Each main burner of a gas grill needs a roof that keeps fat off its flames, spreads the heat and vaporises drippings. The owner lifts it out for cleaning.

- Support: a flat ledge at each end, 18.5 mm wide (the height datum). The walls behind the ledges are 420 mm apart.
- A 6 mm pin, 40 mm high, stands on each ledge on the burner's centre line. The pins are 401.5 mm apart and must locate the part.
- The burner is a 25 mm tube, its axis 66 mm below the datum. Neighbouring burners are 188 mm away.
- The cooking grids begin 54 mm above the datum.
- Temperature: 400 °C, with salt and fat.
- Quantity: 15,000 a year.

Fat must run off to the sides and not into the flames, so the plate is a ridged roof, 136 mm wide and 33 mm high, sloping at 30 degrees. The ridge also stiffens it, so 1 mm of stainless 304 spans the gap. The flat rims along both sides lie on the ledges, 16.5 mm deep at each end.

Heat decides the length. From cold to 400 °C, 416 mm of 304 grows by 2.8 mm, and the walls leave 4 mm. The ridge is notched at both ends to fork round the pins, with 3.5 mm of play along the plate, so it can grow there too. The notch is nearly 9 mm wide, loose enough to lift the plate off when it is dirty.

Six slots of 40 x 6 mm in each slope let part of the hot gas rise through. At 15,000 a year the plate is blanked and pierced from coil, then folded.

CAD program (FreeCAD, mm):

```python
"""Sear plate."""

from math import atan2, cos, degrees, tan

import FreeCAD as App
import Part
from FreeCAD import Vector

SIDES = (-1, 1)
THIN = 1
BOX_FRONT = 91.5
BOX_BACK = 548.5
LEDGE = 18.5

half = (BOX_BACK - BOX_FRONT) / 2 - LEDGE - 2
slope = atan2(32, 56)
foot = 56 + THIN * tan(slope / 2)
ridge = 32 + THIN / cos(slope)

profile = [
    (-68, 0), (-56, 0), (0, 32), (56, 0), (68, 0),
    (68, THIN), (foot, THIN), (0, ridge), (-foot, THIN), (-68, THIN),
]
outline = Part.makePolygon([Vector(x, -half, z) for x, z in profile + profile[:1]])
plate = Part.Face(outline).extrude(Vector(0, 2 * half, 0))

# inside and outside radii of the three folds
for radius, corners in (
    (THIN, [(-foot, 0, THIN), (0, 0, 32), (foot, 0, THIN)]),
    (2 * THIN, [(-56, 0, 0), (0, 0, ridge), (56, 0, 0)]),
):
    folds = [
        min(plate.Edges, key=lambda e: e.CenterOfMass.distanceToPoint(Vector(*p)))
        for p in corners
    ]
    plate = plate.makeFillet(radius, folds)


def slot(y):
    a, b = Vector(3, y - 17, -2), Vector(3, y + 17, -2)
    c, d = Vector(-3, y + 17, -2), Vector(-3, y - 17, -2)
    wire = Part.Wire([
        Part.LineSegment(a, b).toShape(),
        Part.Arc(b, Vector(0, y + 20, -2), c).toShape(),
        Part.LineSegment(c, d).toShape(),
        Part.Arc(d, Vector(0, y - 20, -2), a).toShape(),
    ])
    return Part.Face(wire).extrude(Vector(0, 0, 4))


for s in SIDES:
    tilt = App.Rotation(Vector(0, 1, 0), degrees(s * slope))
    tools = []
    for i in range(6):
        tool = slot(60 * i - 150)
        tool.Placement = App.Placement(Vector(s * 42, 0, 8), tilt)
        tools.append(tool)
    # each end of the ridge forks round a pin on the ledge
    for k in SIDES:
        tool = Part.makeBox(10, 24, 4, Vector(-5, k * half - 12, -2))
        tool.Placement = App.Placement(Vector(0, 0, 32), tilt)
        tools.append(tool)
    plate = plate.cut(tools)

result = plate.removeSplitter()
Part.show(result)
```
